Backbone and cooler of a 1.5 kW servo driver. Millimetres from its left front bottom corner: x right, y back, z up; pairs are (y,z).
- Panel at y=170.5: M5 at x=8.3, z=6.5 and 196.5, driven from the front, leaning 4°.
- Facing right at x=34: module 22x44.4 (75,56), M3 (75.85,36.35) (75.85,75.65); rectifier 25x35 (65,118), M3 central; resistor 24x100 (145,80), M3 z=35, 125; sensor 7 (98,56), M3; earth M4 (65,8.3).
- Board at x=46, M3: (30,21) (95,21) (30,141) (95,141) (160,21) (30,190) (120,153).
- Facing left: fan 60x60x15 at x=21, centre (85,75), M4 on 50 square; cover at x=5, M3 at y=30, 150, z=35, 168.
- Fan lead: 6 mm grommet, 1.5 mm web, (85,7.5).
- Earth screws M4, facing front: y=4, z=6, x=29.9, 38.8.
- Shell: snaps at y=46, 140, top and bottom.
- 120 W; height 203.
- 20,000 yearly.

Fins, posts and foot in one earthed piece call for a die casting. A380 fills the thin fins, and only the seats, the board's posts, the earth face and the foot's screw slot are milled.

A 4 mm base wall, x = 28 to 32, divides the driver: air on the left, electronics on the right. Thirteen upright fins, 10 mm apart, reach to x = 5.5. They are 3.2 mm thick at the root and taper by 1.9° a side. Under the fan they are cut down to x = 21.5, so the fan sits inside the fins' depth and blows onto the wall.

The power parts lie on raised pads milled to one height, and the seven board posts are milled to another.

The foot is 4.2 mm thick at its root and thins with its draft. It has a closed hole above and an open slot below. The fins' left corners are bevelled to let the leaning screwdriver past.

The grommet's seat is an open slot, so the fan comes out with its lead and plug still on. Small barbs on the base's edges hold the shell.

The part in build123d (millimetres):

```python
"""Heat sink."""

import functools
import math
from build123d import *

STOCK = 0.5  # on the cast faces that are machined
WIDE, DEEP, HIGH = 85.8, 170.5, 203
WALL = 2
DRAFT = 0.6
SPLIT_X = 24.2
FOOT_T, FIX_X, FIX_Z, FIX_PITCH, FIX_D, FIX_LEG_Z = 4, 8.3, 6.5, 190, 6, 3
DRIVER_WAY = 23  # behind the fan cover's face, its corners are bevelled this far, and the fins' two walls further: a driver that leans 4 degrees reaches each panel screw
EARTH_NOTCH, EARTH_SCREWS, EARTH_Z, EARTH_FACE, EARTH_TAP = (44, 12.2), (29.9, 38.8), 6, 4, 7.5
HOOK_W = 8
BARB = 0.7
CATCH_YS = (46, 140)  # the heat sink's barbs
BASE_X, PAD_X, SINK_FRONT, SINK_GAP = (28, 32), 34, 22.5, 2.4
FIN_FIRST, FIN_PITCH, FINS, FIN_ROOT, FIN_TIP_X, FIN_DRAFT = 30, 10, 13, 3.2, 5.5, 1.9
FAN_AT, FAN_X, FAN_LEAD_AT = (85, 75), 21, (85, 7.5)
COVER_POSTS, COVER_POST_X = [(y, z) for y in (30, 150) for z in (35, 168)], 5
POWER_X = 46
SPACER_POSTS = [(30, 21), (95, 21), (30, 141), (95, 141)]
SCREW_POSTS = [(160, 21), (30, 190), (120, 153)]
MODULE_AT = (75, 56)
MODULE = (22, 44.4, 5.4)
MODULE_SCREWS = 39.3
MODULE_SCREWS_ASIDE = 0.85
BRIDGE_AT = (65, 118)
BRIDGE = (25, 35, 5.5)
RESISTOR_AT, RESISTOR, RESISTOR_SCREWS = (145, 80), (24, 100, 6), 90
SENSOR_AT = (98, 56)
SENSOR = (7, 7, 0.8)
BOND_AT = (65, 8.3)
BOND_BOSS_D = 9.6
UP = (Align.CENTER, Align.CENTER, Align.MIN)


def square(pitch, x=0, y=0, rise=None):
    return [(x + i * pitch / 2, y + j * (rise or pitch) / 2) for i, j in ((-1, -1), (1, -1), (1, 1), (-1, 1))]


def span(middle, size):
    return middle - size / 2, middle + size / 2


MODULE_HOLES = [(MODULE_AT[0] + MODULE_SCREWS_ASIDE, z) for z in span(MODULE_AT[1], MODULE_SCREWS)]
RESISTOR_HOLES = [(RESISTOR_AT[0], z) for z in span(RESISTOR_AT[1], RESISTOR_SCREWS)]
PADS = [(MODULE_AT, MODULE), (BRIDGE_AT, BRIDGE), (RESISTOR_AT, RESISTOR), (SENSOR_AT, SENSOR)]


def block(x, y, z, pull="z", draft=0, radius=0):
    """A block over three spans. With draft it narrows from the first end of the span named by pull to the second."""
    spans, k = (x, y, z), "xyz".index(pull)
    across, along, rise = spans[(k + 1) % 3], spans[(k + 2) % 3], spans[k][1] - spans[k][0]
    origin = [spans[k][0] if i == k else sum(s) / 2 for i, s in enumerate(spans)]
    plane = Plane(origin, [i == (k + 1) % 3 for i in range(3)], [math.copysign(i == k, rise) for i in range(3)])
    with BuildPart() as body:
        with BuildSketch(plane) as foot:
            Rectangle(abs(across[1] - across[0]), abs(along[1] - along[0]))
            if radius:
                fillet(foot.vertices(), radius)
        extrude(amount=abs(rise), taper=draft)
    return body.part


def peg(at, way, d, length, draft=0):
    """A round post or hole from a point along a direction, which narrows by its draft."""
    with BuildPart() as body:
        with Locations(Plane(at, z_dir=way).location):
            if draft:
                Cone(d / 2, d / 2 - length * math.tan(math.radians(draft)), length, align=UP)
            else:
                Cylinder(d / 2, length, align=UP)
    return body.part


FAN_S = 60  # side of the square frame
FAN_P = 50  # pitch of the four screw holes
GROMMET_HOLE = 6  # hole in the panel
GROMMET_T = 1.5  # panel thickness
GROMMET_OD = 9  # flange diameter
FAN_POSTS = square(FAN_P, *FAN_AT)
SHELL_LEAN = math.tan(math.radians(DRAFT))
FOOT_FACE = DEEP - FOOT_T


def shell_inside(x):
    """How far the inside of the shell's bottom wall stands above the floor at x; the top wall mirrors it."""
    return WALL + (x - SPLIT_X) * SHELL_LEAN


def corner_bevels(reach, start, end):
    """The room that is taken off the drive's two left edges, from y = start to end."""
    with BuildPart() as bevels:
        with BuildSketch(Plane.XZ.offset(-start)):
            with Locations((0, 0), (0, HIGH)):
                RegularPolygon(reach, 4)
        extrude(amount=start - end)
    return bevels.solids()


@functools.cache
def heat_sink_casting():
    root, face = BASE_X
    with BuildPart() as casting:
        add(block(BASE_X, (SINK_FRONT, DEEP), (SINK_GAP, HIGH - SINK_GAP), "x", 3))
        for x in (0, face):
            add(block((root, x), (FOOT_FACE - 0.2, DEEP), (0, HIGH), "x", 0.9))
        for k in range(FINS):
            y = FIN_FIRST + k * FIN_PITCH
            under_fan = abs(y - FAN_AT[0]) < FAN_S / 2 + 2
            low, high = span(FAN_AT[1], FAN_S + 3)
            start = 16 if abs(y - FAN_LEAD_AT[0]) < FIN_PITCH else 5
            for z in [(start, low), (high, HIGH - 5)] if under_fan else [(5, HIGH - 5)]:
                add(block((root, FIN_TIP_X), span(y, FIN_ROOT), z, "x", FIN_DRAFT))
            if under_fan:
                add(block((root, FAN_X + 0.5), span(y, FIN_ROOT), (low - 2, high + 2), "x", FIN_DRAFT))
        add(corner_bevels(DRIVER_WAY + 2 * WALL, SINK_FRONT + 4, FOOT_FACE - 2), mode=Mode.SUBTRACT)
        add([peg((root, y, z), (-1, 0, 0), 9, root - FAN_X, 3) for y, z in FAN_POSTS])
        add([peg((root, y, z), (-1, 0, 0), 7.8, root - COVER_POST_X, 1.5) for y, z in COVER_POSTS])
        add([peg((face, y, z), (1, 0, 0), 7.4, POWER_X + STOCK - face, 2) for y, z in SPACER_POSTS + SCREW_POSTS])
        add([block((face, PAD_X + STOCK), span(y, w + 2), span(z, h + 2), "x", 8, 2) for (y, z), (w, h, _) in PADS])
        add(peg((face, *BOND_AT), (1, 0, 0), BOND_BOSS_D, PAD_X + STOCK - face, 8))
        for x in (SPLIT_X + 0.8, EARTH_NOTCH[0] - 0.6):  # the earth tab, and the bridge that carries it
            add(block((root, x), (EARTH_FACE - STOCK, EARTH_FACE + 6), (1, 11.5), "x", 1.5))
            add(block((root, x), (EARTH_FACE + 5, SINK_FRONT + 3), (8.5, 11.5), "x", 1.5))
        for y in CATCH_YS:  # barbs for the shell
            for edge, way in ((SINK_GAP, -1), (HIGH - SINK_GAP, 1)):
                with BuildSketch(Plane.XZ.offset(-y)):
                    tip = edge + way * (SINK_GAP - shell_inside(root) + BARB)
                    Polygon(*[(root, edge - way), (face, edge - way), (face, edge - way * 0.3), (root + 0.6, tip - way * 0.05), (root, tip)][::way], align=None)
                extrude(amount=HOOK_W / 2, both=True)
        (y, z), web = FAN_LEAD_AT, root + GROMMET_T  # an open slot: the fan comes out with its plug and grommet on
        add([block((face, web), span(y, GROMMET_OD + 3), (-5, z + GROMMET_OD / 2 + 1.5), "x", 8, 4), peg((web, y, z), (-1, 0, 0), GROMMET_HOLE + 0.2, GROMMET_T, 4),
             block((web, root), span(y, GROMMET_HOLE - 1), (-5, z), "x", 4)], mode=Mode.SUBTRACT)
    return casting.part


SINK_TAPS = [*[(at, POWER_X, -1, 3, 8) for at in SPACER_POSTS + SCREW_POSTS], *[(at, PAD_X, -1, 3, 7.2) for at in [*MODULE_HOLES, BRIDGE_AT, *RESISTOR_HOLES, SENSOR_AT]], (BOND_AT, PAD_X, -1, 4, 7.5),
             *[(at, COVER_POST_X, 1, 3, 8) for at in COVER_POSTS], *[(at, FAN_X, 1, 4, 6.5) for at in FAN_POSTS]]  # place, face, way, thread, depth

with BuildPart() as sink:
    add(heat_sink_casting())
    add(block((POWER_X, POWER_X + 2), (0, DEEP), (0, HIGH)), mode=Mode.SUBTRACT)
    add([block((PAD_X, PAD_X + 2), span(y, w + 3), span(z, h + 3)) for (y, z), (w, h, _) in PADS], mode=Mode.SUBTRACT)
    add(peg((PAD_X, *BOND_AT), (1, 0, 0), BOND_BOSS_D, 2), mode=Mode.SUBTRACT)
    add(block((0, WIDE), (0, EARTH_FACE), (0, 20)), mode=Mode.SUBTRACT)
    add([peg((x, y, z), (way, 0, 0), d, depth) for (y, z), x, way, d, depth in SINK_TAPS], mode=Mode.SUBTRACT)
    add([peg((x, EARTH_FACE, EARTH_Z), (0, 1, 0), 4, EARTH_TAP) for x in EARTH_SCREWS], mode=Mode.SUBTRACT)
    with BuildSketch(Plane.XZ.offset(-DEEP)):  # two M5 panel screws: a hole above, and below an open slot with a short outer leg
        with Locations((FIX_X, FIX_Z), (FIX_X, FIX_Z + FIX_PITCH)):
            Circle(FIX_D / 2)
        with Locations((FIX_X, FIX_Z)):
            Rectangle(FIX_D, 2 * FIX_Z, align=(Align.CENTER, Align.MAX))
        with Locations((FIX_X, FIX_LEG_Z)):
            Rectangle(2 * FIX_X, 2 * FIX_Z, align=(Align.MAX, Align.MAX))
    extrude(amount=FOOT_T + 1, mode=Mode.SUBTRACT)

result = sink.part
```
